- Inner of the two plates that hold three road-wheel axles under a mower's track beam; 1,200 a year.
- Datum: middle of the beam at end-axle height; x along, z up.
- End axles: M12 bolts at x ±303, z 0. They must shift along x to tension the track, at least 15 mm outward and 35 mm inward.
- Middle axle: M12 at (0,-13), fixed.
- The beam's shelf lies above, its underside at z 35 and its ends at x ±305. The outer plate stands 72 mm away, face to face.
- Tensioner lugs, 34 mm high, stand on the face away from the wheels at x ±205, centred on z 0.
- The track's inner face runs at z -80 and curves round the end axles at 80 mm radius.
- Worst load: the machine's whole 1,344 N on one end wheel, half of it on this plate.
- Mud, water and stones.

This is a flat plate that hangs from the shelf, so laser-cut 4 mm S235, welded along its top edge and coated with the chassis, does the job without a bend.

Each end axle gets a slot 76 x 13 mm, centred at x ±289. It lets the bolt move 18 mm outward and 46 mm inward. The middle axle has a plain 13 mm hole. Half the machine's weight, 672 N, on 12 x 4 mm of bolt contact is 14 MPa.

The ends are rounded at 37 mm radius, so they stay inside the track's curve until an end axle has moved 37 mm inward, 2 mm more than asked; over the slot's last 9 mm the plate's end would push against the track. The lower edge clears the track by 43 mm. That leaves 28.5 mm of steel above each slot and 30.5 mm below it, with room for the 34 mm lugs. The top is cut straight at z 35 between x ±309 to meet the shelf. Beyond that the rounded ends rise up to 2 mm higher, 4 mm clear of the shelf's ends.

The model, in build123d:

```python
"""Inner cheek."""

from build123d import *

CLEAR = {3: 3.4, 4: 4.5, 5: 5.5, 6: 6.6, 8: 9, 10: 11, 12: 13}  # clearance holes
CARCASS = 14
TREAD_H = 10
RUN_Z = CARCASS + TREAD_H
BEAM_T = 4
BEAM_TOP_Z = 143
BEAM_HALF = 309
CHEEK_R = 37
END_WHEEL_D = 160
MID_WHEEL_D = 134
AXLE_Z = RUN_Z + END_WHEEL_D / 2
MID_AXLE_Z = RUN_Z + MID_WHEEL_D / 2
AXLE_SLOT_X = 289
AXLE_SLOT_L = 76


def cheek_sketch(top):
    """A cheek of the track beam, about the beam's middle at axle height."""
    with BuildSketch(Plane.XZ) as cheek:
        SlotCenterToCenter(2 * BEAM_HALF, 2 * CHEEK_R)
        with Locations((0, top)):
            Rectangle(2 * BEAM_HALF, 2 * CHEEK_R, align=(Align.CENTER, Align.MIN), mode=Mode.SUBTRACT)
        with GridLocations(2 * AXLE_SLOT_X, 0, 2, 1):
            SlotOverall(AXLE_SLOT_L, CLEAR[12], mode=Mode.SUBTRACT)
        with Locations((0, MID_AXLE_Z - AXLE_Z)):
            Circle(CLEAR[12] / 2, mode=Mode.SUBTRACT)
    return cheek.sketch


top = BEAM_TOP_Z - BEAM_T - AXLE_Z
with BuildPart() as cheek:
    extrude(cheek_sketch(top), amount=BEAM_T / 2, both=True)

result = cheek.part
```
